- Job: take 650 W from a chip into coolant, as the floor of a sealed cold plate.
- Datum: centre of the face that meets the lid, z up, mm. The chip, 34 x 42, lies below, centred at x = -1, behind a 0.2 mm film of 8 W/mK. It must stay under 90 °C.
- The lid's room spans x -18.5 to 17.4 and y ±24.5, with 2.7 mm corners. Outlet channels beside it reach x = 24.5, an inlet channel x = -24.5. The lid is flat outside these.
- A distributor closes the room at z = 4.55. Its slot, 33.8 x 2.5, runs along x, centred at (-1, 0). Coolant leaves upward where |y| exceeds 19.
- Screw heads under the lid leave x ±31 free.
- Coolant: 1.3 l/min of 25% glycol, 40 °C, in a copper loop; proof 10.5 bar.
- 20,000 a year.

Copper suits the loop and spreads the heat. The fins are skived from the base itself, so no joint lies between the fins and their base, and the gaps can be far finer than a milling cutter allows.

There are 53 fins, 0.25 mm thick with 0.4 mm gaps, 4 mm high and 40 mm long. The field is 34 mm wide and centred at x = -1, right over the chip. Its 52 channels offer 52 x 2 x 4 x 40 = 16,600 mm² of fin face.

The fins stand on a plinth 0.5 mm high, which fits the lid's room with 0.1 mm of play and so centres the base for brazing. Their tips end at 4.5 mm, 0.05 mm under the distributor, so that the rim closes first; filler then ties the tips against the pressure.

The plate is 57 mm square, which leaves a 4 mm brazing land outside the channels. It is 2 mm thick, or 2.5 mm under the fins.

The model, in FreeCAD:

```python
"""Finned base. Here z = 0 is the plate's underside; the brief's datum, the face that meets the lid, lies at z = BASE_T."""

import FreeCAD as App
import Part
from FreeCAD import Vector

BASE_T = 2
PLATE_W = 57
FIN_T, FIN_PITCH, FIN_H, FIN_L, FINS, FIELD_X = 0.25, 0.65, 4, 40, 53, -1  # the field is as wide as the chip, and lies over it
PLINTH_H, SEAT_PLAY = 0.5, 0.1  # the fins stand on a plinth, which centres the base in the lid
ROOM_X0 = -18.5
ROOM_X1 = 17.4
ROOM_END = 24.5
ROOM_R = 2.7
PLINTH = (ROOM_X0 + SEAT_PLAY, SEAT_PLAY - ROOM_END, ROOM_X1 - SEAT_PLAY, ROOM_END - SEAT_PLAY)


def room(x0, y0, x1, y1, height):
    box = Part.makeBox(x1 - x0, y1 - y0, height, Vector(x0, y0, 0))
    uprights = [e for e in box.Edges if abs(e.tangentAt(e.FirstParameter).z) > 0.5]
    return box.makeFillet(ROOM_R, uprights)


plate = Part.makeBox(PLATE_W, PLATE_W, BASE_T, Vector(-PLATE_W / 2, -PLATE_W / 2, 0))
plinth = room(*PLINTH, BASE_T + PLINTH_H)
fin_x0 = FIELD_X - (FINS - 1) * FIN_PITCH / 2 - FIN_T / 2
fins = [
    Part.makeBox(FIN_T, FIN_L, FIN_H, Vector(fin_x0 + i * FIN_PITCH, -FIN_L / 2, BASE_T + PLINTH_H))
    for i in range(FINS)
]

result = plate.multiFuse([plinth] + fins).removeSplitter()
Part.show(result)
```
